Each contactor in a transfer panel is pulled in by an electromagnet on 230 V, 50 Hz, which may stay energised for months in a room at 40 °C. The winding sits on a moulded bobbin whose tube is 23.2 x 17.2 mm outside, with cheeks 21 mm apart and 42 x 35.4 mm in size and a 0.75 mm radius where they meet the tube. Through the tube passes the 20 x 14 mm centre leg of a laminated steel core; the core's outer legs stand 36 mm apart across the 17.2 mm direction. The steel should work at about 1.3 T. 6,000 windings are needed a year.

The voltage and the core fix the turns. With 2,900 turns on 280 mm² of steel the flux density is 230 / (4.44 x 50 x 2,900 x 0.00028) = 1.28 T, close to what is asked.

In 0.2 mm enamelled copper wire those turns hold 91 mm² of copper. I give the winding a depth of 8.5 mm over the 21 mm between the cheeks, 178 mm² in all, so about half is copper and a machine can wind it without careful layering.

The winding is then 40.2 x 34.2 mm outside with round corners, just inside the cheeks' edges and 0.9 mm clear of each outer core leg. Its inner edges follow the radius at the bobbin's cheeks. At a mean turn of 107 mm the resistance is about 170 ohms at 20 °C, and about 220 ohms should the winding reach 100 °C; at a holding current of 0.08 A that is then 1.4 W of copper loss, which suits months of duty. Varnish bonds it to the bobbin.

The model, in build123d:

```python
"""Coil."""

from build123d import *

STACK = 20
TONGUE = 14
BOBBIN_H = 24
CHEEK = 1.5
TUBE = (STACK + 3.2, TONGUE + 3.2)
WINDING = 8.5
CUT = Mode.SUBTRACT


def grown(size, by):
    return [side + 2 * by for side in size]


with BuildPart() as coil:
    with BuildSketch():
        RectangleRounded(*grown(TUBE, WINDING), WINDING + 1)
        RectangleRounded(*TUBE, 1, mode=CUT)
    extrude(amount=BOBBIN_H - 2 * CHEEK)
    fillet([edge for end in coil.faces().filter_by(Axis.Z) for edge in end.inner_wires().edges()], CHEEK / 2)

result = coil.part
```
